Two square anodised aluminium tubes slide one inside the other and pass torque at the same time, in a place above food where grease is not allowed; this is the slider between them, fixed to a wall of one tube and running on the other. The outer tube is 42 mm wide inside and the inner one 35 mm outside, with flats 29 mm wide between its rounded corners, and a steel shim with a 13 mm hole lies behind each slider, 0.5 mm thick as drawn and picked from 0.15 to 0.85 mm to suit each pair of tubes; together two opposite sliders should leave 0.06 mm of play. The carrying wall is 1.5 mm thick and has a 12 mm hole centred 17.5 mm from the tube's end, four sliders share up to 42 N m in a jam, and we use 192 a year.

Acetal runs dry on anodised aluminium, so it suits a slide without grease. The gap is 3.5 mm a side. Less the 0.5 mm shim and half the play, the pad is 2.97 mm thick.

Torque loads the pad's edges, so it is as wide as the inner tube's flat, 29 mm. It is 35 mm long, which brings it level with the tube's end. Inside its chamfer the running face is 28.4 x 34.4 mm. If four pads take 42 N m at a lever of 9.5 mm, each carries 1,110 N, and the pressure at the edge is about 4.5 MPa.

A 12.06 mm boss passes through the shim and is pressed into the wall. It is 1.9 mm long, 0.1 mm less than the 0.5 mm shim and the wall together. With the thinnest shim, 0.15 mm, it stands out 0.25 mm on the wall's far side, where nothing slides; with the thickest, 0.85 mm, 1.05 mm of it is still in the wall. The running face has a 0.3 mm chamfer. At this volume the pads are milled from sheet; a mould would not pay.

The part in FreeCAD (millimetres):

```python
"""Wide pad."""

import FreeCAD as App
import Part
from FreeCAD import Vector

SHAFT_TUBES = (45, 35)
SHAFT_WALL = 1.5
SLIDE_PLAY = 0.06
SLIDE_PAD_L, SLIDE_PAD_W, SLIDE_BOSS = 35, SHAFT_TUBES[1] - 4 * SHAFT_WALL, 12
PAD_SHIM_T = 0.5  # the slide's play is set by a shim under each pad, picked from 0.15 to 0.85 for the anodised pair of tubes
SLIDE_PAD_T = (SHAFT_TUBES[0] - SHAFT_TUBES[1] - SLIDE_PLAY) / 2 - SHAFT_WALL - PAD_SHIM_T


def drum(d, z0, z1):
    """A cylinder on the z axis."""
    return Part.makeCylinder(d / 2, z1 - z0, Vector(0, 0, z0))


def make_wide_pad():
    """As wide as the inner tube's flat. The boss toward -z passes through its shim and is pressed into a wall."""
    pad = Part.makeBox(SLIDE_PAD_L, SLIDE_PAD_W, SLIDE_PAD_T, Vector(-SLIDE_PAD_L / 2, -SLIDE_PAD_W / 2, 0))
    pad = pad.makeFillet(1, [e for e in pad.Edges if abs(e.CenterOfMass.z - SLIDE_PAD_T / 2) < 0.01])
    pad = pad.makeChamfer(0.3, [e for e in pad.Edges if e.CenterOfMass.z > SLIDE_PAD_T - 0.01])
    boss = drum(SLIDE_BOSS + 0.06, 0.1 - SHAFT_WALL - PAD_SHIM_T, 0)
    return pad.fuse(boss).removeSplitter()


result = make_wide_pad()
Part.show(result)
```
